- A temperature probe stands in a blind well, 3.1 mm wide, in a hot aluminium boss. A small coil spring presses its tip down; this part backs the spring up.
- Datum: the well's mouth, depth measured down.
- The spring is 2.0 mm inside and 2.8 mm outside. Its top must stay at 5.5 mm depth, where it pushes up with 3.3 N.
- A flat metal eye covers the mouth and takes that push.
- The probe's 1 mm sheath rises through the spring on the well's axis. It then bends sideways, radius 3 mm, and leaves through a 2 mm wide slot in the wall. It is bent before assembly, so nothing can be threaded over its end.
- Up to 475 °C, vacuum.
- 300 a year.

The sheath is already bent, so the retainer has to go on from the side: a short rod with a slit along its whole length. That is one constant section, which suits alumina extruded, cut and fired. Alumina is unaffected by 475 °C.

The rod is 2.9 mm across, 0.2 mm less than the well, and 5.5 mm long, from the spring's top to the eye. The length sets the spring's force.

The slit is 1.3 mm wide for the 1 mm sheath and goes just past the centre, so the sheath stays on the well's axis where it meets the spring. Being open over the full length, it also leaves room for the bend.

Behind the slit 0.8 mm of ceramic remains. The spring's 3.3 N passes straight up through the C-shaped section to the eye.

The part in build123d (millimetres):

```python
"""Probe retainer. Slit along its length, so that it drops over the bent sheath.
z = 0 is its lower end, on the spring, 5.5 mm down the well; z points up to the mouth.
BOSS_TOP (the mouth), WELL_Z (the well's floor) and RETAINER_Z are heights from a level 16 mm below the mouth."""

from build123d import *

BOSS_TOP = 16
WELL_Z = 2
TIP_L = 3
PROBE_SPRING = (2, 2.8, 5.5)  # bore, outside, fitted length; 8 coils, 7 free, 3.3 N
RETAINER_D, RETAINER_SLOT = 2.9, 1.3
RETAINER_Z = WELL_Z + TIP_L + PROBE_SPRING[2]

with BuildPart() as retainer:
    with BuildSketch():
        Circle(RETAINER_D / 2)
        SlotCenterPoint((0, RETAINER_D), (0, 0), RETAINER_SLOT, mode=Mode.SUBTRACT)
    extrude(amount=BOSS_TOP - RETAINER_Z)

result = retainer.part
```
